- Front, top and bottom of a control box between two presses. It carries an emergency stop and two stroke buttons for each press.
- The box stands on an upright panel 237 mm wide; its front lies 98 mm before the panel.
- Two separate end walls, 162 mm high and 160 mm apart over their outsides, close it left and right and hold it to the panel.
- Datum: middle of the front. Two legend plates, 77 x 158 x 1 mm, are centred 39.5 mm left and right. Each has four M3 screws, at ±33 mm across and ±73 mm in height.
- The 22 mm devices sit on each plate's centre line, 42 mm above the middle and 6 and 54 mm below it. They need 22.5 mm holes, clamp 3 mm in all, and reach 45 mm behind the box's front.
- Four thin sensor leads enter through a rubber grommet with a 16 mm seat.
- Stops get hit with the palm. Copper dust falls from above.
- 200 a year.

Three of the box's walls can be one strip of sheet with two bends, which leaves no seam along the front's top and bottom edges. The end walls' seams run down its left and right edges, where hands reach too, and are ground smooth before coating. It is 2 mm DC01, laser cut and folded to a U, then coated after the end walls are welded in.

- **2 mm sheet.** With the 1 mm legend plate it makes the 3 mm that the devices clamp. It also gives the M3 screws four turns of thread, enough for plates that carry nothing.
- **166 mm high.** The bends have an outside radius of 4 mm, so 158 mm of the front stays flat, exactly the height of the plates.
- **160 mm wide.** The plates take 156 mm with 2 mm between them.
- **98 mm deep.** Behind the devices 53 mm stays free for wires.
- **Lead hole in the bottom wall**, 16 mm wide, 60 mm behind the front and 55 mm left of the middle. Falling dust can't settle in it there, and the leads come in behind the contact blocks.

CAD program (build123d, mm):

```python
"""Button box. The origin is the middle of its front; z points out of the front and y up, so FRONT here points down."""

from collections import namedtuple
from build123d import *

UP = (0, 0, 1)
RIGHT = (1, 0, 0)
BACK = (0, 1, 0)
FRONT = (0, -1, 0)
SIDES = (-1, 1)
Screws = namedtuple("Screws", "standard d length places")  # a place lies under the head, its z points away from the work
BUTTON = "ISO7380"


def at(point, way=UP, across=None):
    """The place at a point whose z runs along way, and whose x runs along across."""
    return Location(Plane(origin=point, z_dir=way, x_dir=across or (BACK if abs(way[0]) == 1 else RIGHT)))


def spread(frames, places):
    """Each of the places in each of the frames."""
    return [frame * place for frame in frames for place in places]


PITCH = {3: 0.5, 4: 0.7, 5: 0.8, 6: 1, 8: 1.25, 10: 1.5, 12: 1.75, 16: 2, 24: 3, 42: 4.5}
DEVICE_HOLE = 22.5
PANEL_T = 2
LEGEND_T = 1
BUTTON_BOX_SIZE = (160, 166, 98)
BUTTON_PLATES = [Pos(s * 39.5, 0, 0) for s in SIDES]
BUTTON_DEVICES = [Pos(0, y, LEGEND_T) for y in (42, -6, -54)]  # stop, down, up
BUTTON_PLATE_SCREWS = Screws(BUTTON, 3, 6, [at((a * 33, b * 73, LEGEND_T)) for a in SIDES for b in SIDES])
BUTTON_BOX_GROMMET = at((-55, -BUTTON_BOX_SIZE[1] / 2, -60), FRONT)
GROMMET_HOLE = 16
CUT = Mode.SUBTRACT
FROM_FOOT = (Align.CENTER, Align.CENTER, Align.MIN)
ACROSS = {"X": Plane.YZ, "Y": Plane.XZ, "Z": Plane.XY}


def both(size):
    return -size / 2, size / 2


def rod(d, z0, z1, places=(Location(),), mode=Mode.ADD):
    with Locations(*[place * Pos(0, 0, min(z0, z1)) for place in places]):
        Cylinder(d / 2, abs(z1 - z0), align=FROM_FOOT, mode=mode)


def hole(d, z0, z1, places=(Location(),)):
    rod(d, z0, z1, places, CUT)


def outline(corners):
    """A sketch through corners (u, v), or (u, v, radius) where they are rounded."""
    with BuildSketch() as sketch:
        with BuildLine():
            Polyline(*[corner[:2] for corner in corners], close=True)
        make_face()
        for u, v, radius in (corner for corner in corners if len(corner) == 3):
            fillet(sketch.vertices().sort_by_distance((u, v, 0))[0], radius)
    return sketch.sketch


def prism(corners, axis, start, end, mode=Mode.ADD):
    """An outline drawn across an axis (X: y, z; Y: x, z; Z: x, y), extruded along it."""
    way = Vector(*[float(axis == name) for name in "XYZ"])
    extrude(Pos(way * start) * (ACROSS[axis] * outline(corners)), amount=end - start, dir=way, mode=mode)


def folded(line, t):
    """The section of sheet t thick that lies left of a line, bent with an inside radius of t."""
    points = [Vector(*point) for point in line]
    ways = [(b - a).normalized() for a, b in zip(points, points[1:])]
    lefts = [Vector(-way.Y, way.X) for way in ways]
    near, far = [], []
    for k, point in enumerate(points):
        a, b = lefts[max(k - 1, 0)], lefts[min(k, len(lefts) - 1)]
        other, turn = point + (a + b) * (t / (1 + a.dot(b))), a.cross(b).Z
        radii = [(), ()] if abs(turn) < 1e-9 else [(2 * t,), (t,)] if turn > 0 else [(t,), (2 * t,)]
        near.append((point.X, point.Y, *radii[0]))
        far.append((other.X, other.Y, *radii[1]))
    return near + far[::-1]


def tapped(screws, *frames):
    """Tapped holes, two pitches deeper than the screws reach."""
    hole(screws.d, 0, -screws.length - 2 * PITCH[screws.d], spread(frames or [Location()], screws.places))


w, h, depth = BUTTON_BOX_SIZE
with BuildPart() as box:
    prism(folded([(h / 2, -depth), (h / 2, 0), (-h / 2, 0), (-h / 2, -depth)], PANEL_T), "X", *both(w))
    hole(DEVICE_HOLE, 0, -5, spread(BUTTON_PLATES, BUTTON_DEVICES))
    tapped(BUTTON_PLATE_SCREWS, *BUTTON_PLATES)
    hole(GROMMET_HOLE, 1, -PANEL_T - 1, [BUTTON_BOX_GROMMET])

result = box.part
```
